- Closes an upright oil or fuel tank and carries the head that fills it or filters its return.
- The tank's walls are 3 mm sheet, 165 × 540 outside, open at the top.
- In the middle sits a tapped ring, 146 outside and 90 inside, welded on. The head seals on it with an O-ring.
- The return filter's bowl, 88 across, hangs through into the tank. Filter and hose together weigh a few kilograms and shake with the engine.
- The tank is leak-tested.
- Yearly need: 24.

This lid must stay flat where the ring is welded, or the O-ring leaks. I therefore make it 6 mm, twice the wall, so that the ring's weld pulls it less and the filter's shaking does not work the seam.

The outline is 165 × 540 with 3 mm corners, flush with the flat of the walls, and is welded along that outer corner. It stands out by 1.7 at the tank's two folded corners, which are rounded to 7 outside, and falls 1.2 short of the two square ones; the weld runs over both. One 90 hole in the middle matches the ring and lets the bowl through with 1 mm all round. Beside the ring 9.5 of plate remain for its weld. There are no screw holes in the lid: the threads are in the ring, so nothing leads past the seal.

S235 welds easily and is strong enough. The piece is laser-cut flat and painted with the tank.

CAD program (FreeCAD, mm):

```python
"""Tank top."""

import FreeCAD as App
import Part
from FreeCAD import Vector

TANK_SIZE = (165, 540, 1000)
TANK_PORT = (90, 60)
TANK_PLATE = 6


def holes(shape, d, points):
    """Through holes along z."""
    for x, y in points:
        box = shape.BoundBox
        shape = shape.cut(Part.makeCylinder(d / 2, box.ZLength + 2, Vector(x, y, box.ZMin - 1)))
    return shape


top = Part.makeBox(TANK_SIZE[0], TANK_SIZE[1], TANK_PLATE, Vector(-TANK_SIZE[0] / 2, -TANK_SIZE[1] / 2, 0))
top = top.makeFillet(3, [e for e in top.Edges if abs(e.CenterOfMass.z - TANK_PLATE / 2) < 1e-6])
top = holes(top, TANK_PORT[0], [(0, 0)])

result = top
Part.show(result)
```
